A drone measures its airspeed with a 6 mm steel probe whose tip must stand 110 mm ahead of the nose; this part carries the probe there. The nose ends in a flat about 26 mm across, 7 mm thick, with a 10.3 mm hole and room for a nut behind it. Static ports sit 20 mm behind the probe's tip and need undisturbed air. The probe passes through to two hoses inside the nose. Allow for a careless 20 N push sideways at the tip, and for rain and sun. The yearly need is 30.

The part is round all over and only 30 are made, so it is turned from 6061 bar and painted. The cone grips the probe over 60 of its 110 mm. It ends 30 mm behind the static ports, so they stay in clean air.

The base is 22 mm across and seats on the nose's 26 mm flat. From there the flank runs in one shallow arc to 9 mm at the front. Behind the base, an M10 stud 14 mm long passes the 7 mm wall and takes a thin nut.

A 6.1 mm bore runs right through, with room for a bond line round the probe. At 74 mm it is long for its width, so it takes a long drill, cleared often. It is drilled right through from one end: two holes that meet in the middle can leave a step, and the straight probe has only 0.1 mm of play. The outside is then turned true to the bore, which keeps the thin wall at the relief even.

The thread relief, 7.8 mm across, is the weakest place, with 0.85 mm of wall. A 20 N push makes 2.2 N m there, or 75 MPa even without help from the base. The alloy yields at about 275 MPa.

The model, in build123d:

```python
"""Probe cone."""

from build123d import *

PROBE_BORE = 6.1
CONE_LENGTH, CONE_D, CONE_TIP, CONE_RADIUS = 60, 22, 9, 280
CONE_STUD, CONE_RELIEF = (10, 14), (7.8, 2.5)  # diameter and length

(stud_d, stud), (root, relief) = CONE_STUD, CONE_RELIEF
with BuildPart() as cone:
    with BuildSketch(Plane.XZ):
        with BuildLine():
            Polyline((CONE_D / 2, 0), (root / 2, 0), (root / 2, -relief), (stud_d / 2, -relief), (stud_d / 2, 1 - stud), (stud_d / 2 - 1, -stud), (PROBE_BORE / 2, -stud),
                     (PROBE_BORE / 2, CONE_LENGTH), (CONE_TIP / 2, CONE_LENGTH))
            RadiusArc((CONE_TIP / 2, CONE_LENGTH), (CONE_D / 2, 0), CONE_RADIUS)
        make_face()
    revolve(axis=Axis.Z)

result = cone.part
```
